A desk leg telescopes, and this piece guides it at the mouth of the upper tube. Datum: that tube's lower end face, z upward. The upper tube is 60 mm square with a 56 mm bore; a 50 mm square tube slides through it. Both are powder-coated and have a weld seam near the middle of one side. The gap is 3 mm a side, but varies by up to 0.3 either way from pair to pair, and the free play may not exceed 0.1 mm a side. Two 3.5 mm holes through opposite walls, at z = 5 and 23 mm off centre on diagonally opposite sides, are there to hold the piece. It must go in from below without tools and cover the gap. Side load is about 600 N at full height, with slow sliding in grease. 40,000 legs a year.

Play of 0.1 mm in a gap that varies by 0.6 cannot come from one size. The bush is moulded in acetal in seven grades, 0.1 mm apart, and each gauged pair of tubes takes its own.

Eight lands guide the tubes, two on each side. They are 12 mm wide, 20 high and 2.95 thick in the middle grade. The 14 mm lane between them clears the seams. Two lands carry 600 N at 600/(2 x 12 x 20) = 1.25 MPa. The 1.6 mm wall that joins them floats free of both tubes, so only the lands set the fit.

A 1 mm collar, 58 mm square, bears on the tube's end and covers all but 0.9 mm of the gap along the sides. At the corners it falls short: its opening is rounded at 1 mm and the sliding tube at 4, so 2.5 mm stays open. The collar's opening must be rounded at 4.9 mm, which leaves 0.9 there too. Each catch sits on a tongue 3.6 mm wide and 14 long, with a 25° ramp, so it bends in and then springs 0.6 mm into its hole.

The part in FreeCAD (millimetres):

```python
"""Mouth bush. Eight lands of even thickness fill the gap between the tubes, which press them upright; the wall between them floats."""

import FreeCAD as App
import Part
from FreeCAD import Vector
from math import radians, tan

RUN_PLAY = 0.3
CATCH_D, CATCH_BITE, CATCH_ROOT, CATCH_RAMP = 3.5, 0.6, 0.5, 25  # the bush's catches in the upper tube's holes
TUBE_R = 4
OUTER = 60
INNER = 50
CATCH_Y = 23
CATCH_Z = 5
TUBE_WALL = 2
TUBE_PLAY, SEAM_W = 1, 14  # for the scatter of a tube's bore, and the lane left free for its weld seam
GLIDE_PLAY = 0.05
MOUTH_H, MOUTH_WALL, MOUTH_COLLAR, LAND_W = 20, 1.6, 1, 12
TONGUE_W, TONGUE_L, TONGUE_SLOT = 3.6, 14, 1
MOUTH_SIDE = OUTER - 2 * TUBE_WALL - TUBE_PLAY
GLIDE_T = (OUTER - INNER) / 2 - TUBE_WALL - GLIDE_PLAY

ORIGIN, Y_AXIS, Z_AXIS = Vector(0, 0, 0), Vector(0, 1, 0), Vector(0, 0, 1)


def prism(points, direction):
    """The closed outline through the points, extruded along the direction."""
    return Part.Face(Part.makePolygon(points + points[:1])).extrude(direction)


def catch(root=CATCH_ROOT):
    """A peg that rises through z = 0 into a hole of the tube, with its lead-in toward -x."""
    ramp = prism(
        [
            Vector(-CATCH_D / 2, -CATCH_D, -root),
            Vector(CATCH_D / 2, -CATCH_D, -root),
            Vector(CATCH_D / 2, -CATCH_D, -root + CATCH_D * tan(radians(CATCH_RAMP))),
        ],
        Vector(0, 2 * CATCH_D, 0),
    )
    pin = Part.makeCylinder((CATCH_D - RUN_PLAY) / 2, CATCH_BITE + root, Vector(0, 0, -root))
    return pin.common(ramp)


def tongue_window():
    """Frees a tongue that hangs from the top of the mouth bush and carries its catch."""
    top = CATCH_Z - CATCH_D / 2 + TONGUE_L
    w = TONGUE_W / 2
    outline = [
        (-w - TONGUE_SLOT, 0),
        (-w - TONGUE_SLOT, -TONGUE_L - TONGUE_SLOT),
        (w + TONGUE_SLOT, -TONGUE_L - TONGUE_SLOT),
        (w + TONGUE_SLOT, 0),
        (w, 0),
        (w, -TONGUE_L),
        (-w, -TONGUE_L),
        (-w, 0),
    ]
    x = INNER / 2 + TUBE_PLAY / 2
    return prism(
        [Vector(x, CATCH_Y + y, top + z) for y, z in outline],
        Vector(2 * MOUTH_WALL, 0, 0),
    )


def rounded_block(side, radius, bottom, height):
    """A square block with rounded upright edges."""
    block = Part.makeBox(side, side, height, Vector(-side / 2, -side / 2, bottom))
    upright = [e for e in block.Edges if abs(e.tangentAt(e.FirstParameter).z) > 0.5]
    return block.makeFillet(radius, upright)


def lands(x, bottom, height):
    """Two lands on each of the four sides, centred at the distance x from the axis."""
    y = (SEAM_W + LAND_W) / 2
    pair = [
        Part.makeBox(MOUTH_WALL, LAND_W, height, Vector(x - MOUTH_WALL / 2, c - LAND_W / 2, bottom))
        for c in (-y, y)
    ]
    return Part.makeCompound(
        [land.rotated(ORIGIN, Z_AXIS, angle) for angle in (0, 90, 180, 270) for land in pair]
    )


bore, inside = OUTER / 2 - TUBE_WALL, MOUTH_SIDE - 2 * MOUTH_WALL
back = rounded_block(MOUTH_SIDE, TUBE_R - TUBE_WALL + 0.5, 0, MOUTH_H).fuse(
    lands(bore - MOUTH_WALL / 2, 0, MOUTH_H)
)
room = rounded_block(inside, 1, -MOUTH_COLLAR, MOUTH_H + MOUTH_COLLAR).cut(
    lands(bore - GLIDE_T + MOUTH_WALL / 2, -MOUTH_COLLAR, MOUTH_H + MOUTH_COLLAR)
)

# the collar bears on the tube's end and covers all but 0.9 of the gap along the sides, and all but 2.5 at the corners
collar = rounded_block(OUTER - TUBE_WALL, TUBE_R - TUBE_WALL / 2, -MOUTH_COLLAR, MOUTH_COLLAR)
bush = collar.fuse(back).cut(room).removeSplitter().Solids[0]
rim = max(bush.Faces, key=lambda f: f.CenterOfMass.z)
bush = bush.makeChamfer(0.3, rim.OuterWire.Edges)

window = tongue_window()
peg = (
    catch(CATCH_ROOT + RUN_PLAY)
    .rotated(ORIGIN, Y_AXIS, 90)
    .translated(Vector(bore, CATCH_Y, CATCH_Z))
)
for angle in (0, 180):
    bush = bush.cut(window.rotated(ORIGIN, Z_AXIS, angle))
    bush = bush.fuse(peg.rotated(ORIGIN, Z_AXIS, angle))

result = bush.removeSplitter()
Part.show(result)
```
